- Joins camera, lamp and hood to the servo that tilts them.
- Datum: tilt axis, middle of the servo's case; x right, y forward, z up, in mm.
- Servo: x ±16, z ±12.35, front at y 35.1. Raised pads on both side faces within z ±7: left 1.1 high, y 7.8 to 33.6; right 1.4 high, y 19.6 to 33.6. Cable sockets in the right face, y 11.5 to 16.9, z ±9.7, must stay open. M2 threads at z ±10.25: left face y 8.3 and 29, right face y 8.3 and 32.75.
- Discs 20 across turn round the axis on both faces. Fixed arms begin at x 17.9 and -19.1.
- Camera: board's back at y 44, M2 at x ±10.5, z 11.5 and -1. Its 16 wide ribbon comes over the servo and must reach a socket at the board's lower front.
- Lamp: 6 stud at z 21.8, nut 2.4 thick.
- Hood: inner faces x ±17.5; M2 screws at y 15.3 and 35.3, z 17.3, need threads.
- Load: 13 N through the hood when lifted.
- 2,000 a year.

The servo's side threads make a U the natural form: two sides on its faces and a front across its end. I cut it from 1.5 mm 5052 and bend it twice. The sides then fill the gap between servo and hood exactly and pass the fixed arm by 0.4 mm.

The front's back face stands 4.4 mm ahead of the servo. Ribbon and lamp nut fit in there. A notch 20 mm wide in the lower edge lets the ribbon turn forward to the camera, with 2 mm each side. Camera standoffs clinch into 3.2 mm holes.

Both sides carry the same holes, at y 8.3, 29 and 32.75, so the blank is symmetrical though the servo isn't. Three screws hold each side. The edge near the axis is cut back round the turning discs.

Above z 12 the bends stop and the sides run on as flat ears, because the hood's clinch nuts need flat sheet.

The part in CadQuery (millimetres):

```python
"""Camera bracket. About the tilt axis: a U round the servo's front end, with camera and lamp on its face."""

import math
import cadquery as cq

SIDES = (1, -1)
CLINCH_HOLE = {2: 4.2, 2.5: 4.2, 4: 5.4}
RIBBON_W = 16
PLATE_T = 1.5
SERVO_FACE = 16
SERVO_HOLE_X, SERVO_HOLES_TOP, SERVO_HOLES_BACK = 10.25, (8.3, 29), (8.3, 32.75)
BRACKET_Y = 41
HOOD_SCREWS = [(35.3, 17.3), (15.3, 17.3)]
CAMERA_HOLES = [(s * 10.5, z) for z in (11.5, -1) for s in SIDES]
STANDOFF_D = 3.2  # self-clinching, M2
LAMP_Z = 21.8
LAMP_STUD = 6


def both(half):
    """An outline that is symmetric about x = 0, from its right half."""
    return [*half, *[(-p[0], *p[1:]) for p in reversed(half) if p[0]]]


def outline(plane, points, radius=0):
    """A polygon with rounded corners; a point's third number is its own radius."""
    corners, arcs = [cq.Vector(*p[:2]) for p in points], []
    for k, p in enumerate(corners):
        r = points[k][2] if len(points[k]) > 2 else radius
        back, on = (corners[k - 1] - p).normalized(), (corners[(k + 1) % len(corners)] - p).normalized()
        half = back.getAngle(on) / 2
        arcs.append([p + back * (r / math.tan(half)), p + (back + on).normalized() * (r / math.sin(half) - r), p + on * (r / math.tan(half))] if r else [p])
    sketch = plane.moveTo(arcs[0][-1].x, arcs[0][-1].y)
    for arc in [*arcs[1:], arcs[0]]:
        sketch = sketch.lineTo(arc[0].x, arc[0].y)
        if len(arc) == 3:
            sketch = sketch.threePointArc(arc[1], arc[2])
    return sketch.close()


side, root, low, high, fold = SERVO_FACE - PLATE_T, BRACKET_Y - 2 * PLATE_T, -13, 22.2, 12  # above fold, the sides run on as flat ears for the hood's nuts
notch = RIBBON_W / 2 + 2  # the ribbon runs down behind the face and turns up to the camera's socket here

face = (
    outline(cq.Workplane("XZ", origin=(0, BRACKET_Y, 0)),
            both([(notch, -6, 1.5), (notch, low, 1), (side, low), (side, fold), (side - 1.2, fold, 0.7), (side - 1.2, high, 1), (8, 27, 2)]))
    .pushPoints(CAMERA_HOLES).circle(STANDOFF_D / 2)
    .pushPoints([(0, LAMP_Z)]).circle(LAMP_STUD / 2 + 0.15)
    .extrude(PLATE_T)
)

bend = (
    cq.Workplane("YZ", origin=(side, 0, 0))
    .moveTo(BRACKET_Y - PLATE_T, low)
    .rect(PLATE_T, fold - low, centered=False)
    .revolve(90, (root, 0), (root, -1))
)

servo_holes = [(y, SERVO_HOLE_X) for y in sorted({*SERVO_HOLES_TOP, *SERVO_HOLES_BACK})]
servo_holes += [(y[1], -SERVO_HOLE_X) for y in (SERVO_HOLES_TOP, SERVO_HOLES_BACK)]
flange = (
    outline(cq.Workplane("YZ", origin=(SERVO_FACE, 0, 0)),
            [(root, low, 0), (root, fold, 0), (root - 0.9, fold, 0.7), (root - 0.9, fold + 1.5, 0.7), (root + 2.1, fold + 1.5), (root + 2.1, high), (12, high), (5.7, high - 6.3),
             (5.7, 9.2, 0.5), (8.6, 7.4), (11.2, 7.4), (11.2, 11.7), (17, 11.7), (18.5, 9.4), (26.2, 9.4, 0.5), (26.2, 7.4, 0.5), (34.2, 7.4, 0.5),
             (34.2, -7.4, 0.5), (26.2, -7.4), (26.2, low + 1.5), (27.7, low)], 0.8)
    .pushPoints(servo_holes).circle(2.4 / 2)
    .pushPoints(HOOD_SCREWS).circle(CLINCH_HOLE[2] / 2)
    .extrude(PLATE_T)
    .union(bend)
)

result = face.union(flange).union(flange.mirror("YZ"))
```
